- Carries the right side of a clear plastic bowl, about 80 g in all, at the front of a robot. One per machine, one machine.
- Datum: the bowl's axis, which points forward and 7° up; x to the machine's left, y up, z forward from where the skirt meets the dome, in mm.
- Shelf: a vertical side face at x -35, 10 high. Two 2.2 mm tapping screws enter it at (y, z) = (-64.5, 0) and (-63, -12).
- Bowl: its skirt's inner face has a radius of 70.8 at z -6. An M3 screw enters radially from outside, 48° from straight down.
- A soft washer lies between bowl and bracket, 1.25 thick when squeezed.
- The screw must be undone from outside, with no tool inside the bowl.
- Light knocks from visitors, indoors.

The bracket links a vertical face to one that slopes at 48°, so a strip with two bends does it. I cut it from 1.2 mm aluminium 5052, which bends without cracking at a 1.2 mm inner radius.

The foot lies on the shelf's side, with two 2.5 mm holes. A 90° bend starts a short step outward, and a 48° bend turns the last leg along the skirt. The leg is flat and the bowl is round: with only the soft washer between them, the leg's outer face would lie 69.6 mm from the bowl's axis, and at the 48° bend the strip's front edge would come within 0.07 mm of the bowl. A small error in bending would then put bare metal on the clear plastic. So a large M3 steel washer, 3.2 x 9 x 0.8, lies between the leg and the soft washer, and the leg's outer face is at 68.8 mm. That leaves the squeezed washer's 1.25 mm, so the screw doesn't pull the plastic out of shape, and 0.75 mm at the bend, of which a leg bent 2° wrong takes 0.4 mm.

I glue the steel washer to the leg, with a screw in the nut to centre it, so it stays put when the bowl comes off. A 10 mm screw still goes right through the nut: two soft washers take 2.5 mm of it, the bowl 2.5, the steel washer 0.8, the leg 1.2 and the nut 1.5, which makes 8.5 mm. The left bracket is this one's mirror image, and I ask its designer for the same leg and washer.

Nobody can hold a nut inside, so the leg has a 4.2 mm hole for an M3 self-clinching nut; the soft sheet takes it well. The strip is 20 mm wide, enough for the two foot screws 12 mm apart. Thin metal also gives a little in a knock.

The part in CadQuery (millimetres):

```python
"""Right bowl bracket."""

from math import cos, radians, sin, tan
import cadquery as cq

SIDES = (1, -1)  # left (+x), right
BOWL_RAKE = 7
CLEAR_22 = 2.5
HEAD_AT = (0, -150, 70)
SHELF_W = 70
SHELF_T = 10
BOWL_AT = (0, -145, 129)
BOWL_R = 73
BOWL_SKIRT = 12
BOWL_WALL = 2.5
BOWL_DRAFT = 3  # of the skirt
SKIRT_R = BOWL_R + BOWL_SKIRT / 2 * tan(radians(BOWL_DRAFT))
BRACKET_W, BRACKET_T, BRACKET_BEND_R, BRACKET_ANGLE = 20, 1.2, 1.2, 48
BRACKET_FOOT, BRACKET_RUN, BRACKET_TIP, BRACKET_PITCH = -68.5, -54, 6, 12
SQUEEZED_T = 1.25
STEEL_WASHER_T = 0.8  # glued to the leg under the soft washer; it keeps the bend clear of the bowl
CLINCH_HOLE = 4.2  # for an M3 self-clinching nut
BRACKET_R = SKIRT_R - BOWL_WALL - SQUEEZED_T - STEEL_WASHER_T
BOWL = cq.Location(BOWL_AT, (1, 0, 0), 90 - BOWL_RAKE)


def spot(frame, *point):
    return (frame * cq.Location(point)).toTuple()[0]


SHELF_MID = HEAD_AT[2] - SHELF_T / 2
BRACKET_Y = BOWL_AT[1] + (SHELF_MID - BOWL_AT[2]) * tan(radians(BOWL_RAKE)) + BOWL_SKIRT / 2 / cos(radians(BOWL_RAKE))
BRACKET_SCREWS_Y = [BRACKET_Y + s * BRACKET_PITCH / 2 for s in SIDES]


def bracket_path():
    """The corners of the bracket's middle line, from its foot on the shelf to its tip in the bowl."""
    x, a, r = SHELF_W / 2 + BRACKET_T / 2, radians(BRACKET_ANGLE), BRACKET_R - BRACKET_T / 2
    screw = cq.Vector(r * sin(a), -r * cos(a))
    along = cq.Vector(cos(a), sin(a))
    return [
        cq.Vector(x, BRACKET_FOOT),
        cq.Vector(x, BRACKET_RUN),
        screw + along * ((BRACKET_RUN - screw.y) / sin(a)),
        screw + along * BRACKET_TIP,
    ]


BRACKET_HOLES = [spot(BOWL.inverse, 0, y, SHELF_MID)[1:] for y in BRACKET_SCREWS_Y]


def bracket_side(offset):
    """The sharp corners of one side of the sheet, at an offset from the middle line."""
    a = radians(BRACKET_ANGLE)
    foot, bend, rise, tip = bracket_path()
    return [
        (foot.x + offset, foot.y),
        (bend.x + offset, bend.y - offset),
        (rise.x + offset * tan(a / 2), rise.y - offset),
        (tip.x + offset * sin(a), tip.y - offset * cos(a)),
    ]


def make_left_bowl_bracket():
    a, mid_z = radians(BRACKET_ANGLE), -BOWL_SKIRT / 2
    upper, lower = bracket_side(-BRACKET_T / 2), bracket_side(BRACKET_T / 2)

    def corners(p, q):
        return cq.selectors.NearestToPointSelector((*p, mid_z)) + cq.selectors.NearestToPointSelector((*q, mid_z))

    bracket = (
        cq.Workplane("XY", origin=(0, 0, mid_z))
        .polyline(upper + lower[::-1])
        .close()
        .extrude(BRACKET_W / 2, both=True)
        .edges(corners(lower[1], upper[2]))
        .fillet(BRACKET_BEND_R)
        .edges(corners(upper[1], lower[2]))
        .fillet(BRACKET_BEND_R + BRACKET_T)
    )
    shelf_holes = (
        cq.Workplane("YZ", origin=(SHELF_W / 2, 0, 0))
        .pushPoints(BRACKET_HOLES)
        .circle(CLEAR_22 / 2)
        .extrude(BRACKET_T)
    )
    clinch_hole = (
        cq.Workplane(cq.Plane((0, 0, mid_z), (cos(a), sin(a), 0), (sin(a), -cos(a), 0)))
        .workplane(offset=BRACKET_R - BRACKET_T)
        .circle(CLINCH_HOLE / 2)
        .extrude(BRACKET_T)
    )
    return bracket.cut(shelf_holes).cut(clinch_hole)


result = make_left_bowl_bracket().mirror("YZ")
```
